The drone's power button also stops the motors in an emergency, so it must work every time, yet a scrape along a wall mustn't press it.

Measure from the deck's top face, z 0, on the button's axis. The deck has a round collar, 9.4 mm bore at its lower end, z −10.3, and slightly wider above. Two ledges inside, with tops at z −9.3, leave a 6.4 mm gap between them. The switch's plunger waits at z −22, travels 0.3 mm and pushes back with 5 N.

The button goes in from above after the deck is painted. It must then stay in the deck when the deck is lifted off, and may not fall through. Dusty surroundings, gloved thumbs. One per drone, 2,000 a year.

To keep walls off it, the cap's top lies 0.5 mm below the deck. At 8.4 mm across its flats and 9.2 over its corners it still takes a bare thumb tip; thick gloves are to be tested.

One ABS moulding does the guiding, the holding and the pressing. A skirt ends 0.8 mm above the ledges, so the 0.3 mm stroke is free and the button can't drop through. Two arms pass between the ledges, and their barbs catch 0.4 mm under the collar's rim, with 0.5 mm of air at rest. Pushed in from above, an arm 8.9 mm long and 1.05 thick bends with 1.5 × 1.05 × 0.4 / 8.9² = 0.8 % strain, which is fine for a single assembly.

A cross-shaped stem reaches down 20 mm to the plunger. It is stiff for 5 N. Its ribs are 1 mm thick at the foot, but draft brings them to 1.4 mm at the cap, as thick as the cap itself, so a shallow cross may sink into the button's top. That would mar its looks, not its work; look for it on the first mouldings. The gate sits on a flat under the cap, so its scar can't rub on the collar.

CAD program (CadQuery, mm):

```python
"""Power button. Here z counts from the floor under the drone: the deck's top face, z 0 in the brief, lies at DECK_Z."""

import math
import cadquery as cq

DRAFT = 0.6
SHUT_OFF = 3
FRAME_Z = 454
WEB_T = 1.5
DECK_Z = 483.5
BUTTON_D = 9.2
BUTTON_T = 1.4
SWITCH_H = 6
BUTTON_TOP = DECK_Z - 0.5  # sunk, so that a brush or a fall doesn't press it
SKIRT_Z = 475
CATCH_Z = 472.7
ARM_R, ARM_W, ARM_T, ARM_BARB, ARM_TIP = 4.2, 2.1, 1.05, 5.15, CATCH_Z - 1.8  # an arm tapers to ARM_W at its tip


def lean(height, angle=DRAFT):
    return height * math.tan(math.radians(angle))


def taper(d, root, tip, draft=DRAFT):
    """A round boss or core pin between two heights: d across at its tip, wider at its root."""
    length = abs(tip - root)
    cone = cq.Solid.makeCone(d / 2 + lean(length, draft), d / 2, length, cq.Vector(0, 0, root), cq.Vector(0, 0, tip - root))
    return cq.Workplane(obj=cone)


def rod(d, z0, z1):
    return cq.Workplane(origin=(0, 0, z0)).circle(d / 2).extrude(z1 - z0)


def rib(x0, x1, thick, root, tip, draft=DRAFT):
    """A rib along X between two heights: thick at its tip, wider at its root."""
    grow = lean(abs(tip - root), draft)
    return (
        cq.Workplane(origin=((x0 + x1) / 2, 0, root))
        .rect(x1 - x0 + 2 * grow, thick + 2 * grow)
        .workplane(offset=tip - root)
        .rect(x1 - x0, thick)
        .loft(ruled=True)
    )


def button_head():
    """The button's outside, widest under its cap. Two flats lie over the arms; on the other two the gate's scar stays 0.6 from the collar."""
    ceiling = BUTTON_TOP - BUTTON_T
    flats = (
        cq.Workplane(origin=(0, 0, ceiling))
        .rect(2 * ARM_R, 2 * ARM_R)
        .extrude(ceiling - SKIRT_Z, taper=DRAFT)
        .mirror("XY", (0, 0, ceiling), union=True)
    )
    skirt, cap = [taper(BUTTON_D - 2 * lean(abs(z - ceiling)), ceiling, z) for z in (SKIRT_Z, BUTTON_TOP)]
    return skirt.union(cap).edges(">Z").fillet(0.6).intersect(flats)


head, foot, ceiling = button_head(), FRAME_Z + WEB_T + SWITCH_H, BUTTON_TOP - BUTTON_T
face, back, tip = ARM_R + lean(ceiling - CATCH_Z), ARM_R - ARM_T, ARM_TIP
arms = (  # pushed in from above, the button snaps under its collar
    cq.Workplane("XZ", origin=(0, ARM_W, 0))
    .polyline([(back, ceiling), (back + 0.12, tip), (face - 0.1, tip), (ARM_BARB, CATCH_Z - 0.3), (ARM_BARB, CATCH_Z), (face, CATCH_Z), (ARM_R, ceiling)])
    .close()
    .extrude(2 * ARM_W)
    .mirror("YZ", union=True)
    .intersect(rib(-BUTTON_D, BUTTON_D, ARM_W, ceiling, tip, SHUT_OFF))
    .intersect(rod(2 * ARM_BARB - 0.1, tip, ceiling))
)
button = head.cut(taper(BUTTON_D - 2.8, SKIRT_Z, ceiling))
for angle in (0, 180):  # the skirt is open round each arm
    button = button.cut(rib(2.3, BUTTON_D, 2 * BUTTON_D, SKIRT_Z, ceiling).rotate((0, 0, 0), (0, 0, 1), angle))
button = (
    button.union(arms)
    .union(rib(-1.6, 1.6, 1, ceiling, foot))  # a cross-ribbed stem reaches down to the switch
    .union(rib(-2.3, 2.3, 1, ceiling, foot).rotate((0, 0, 0), (0, 0, 1), 90))
    .union(rib(-3.7, 3.7, 1 + 2 * lean(SKIRT_Z - foot), ceiling, SKIRT_Z).rotate((0, 0, 0), (0, 0, 1), 90))
)

result = button
```
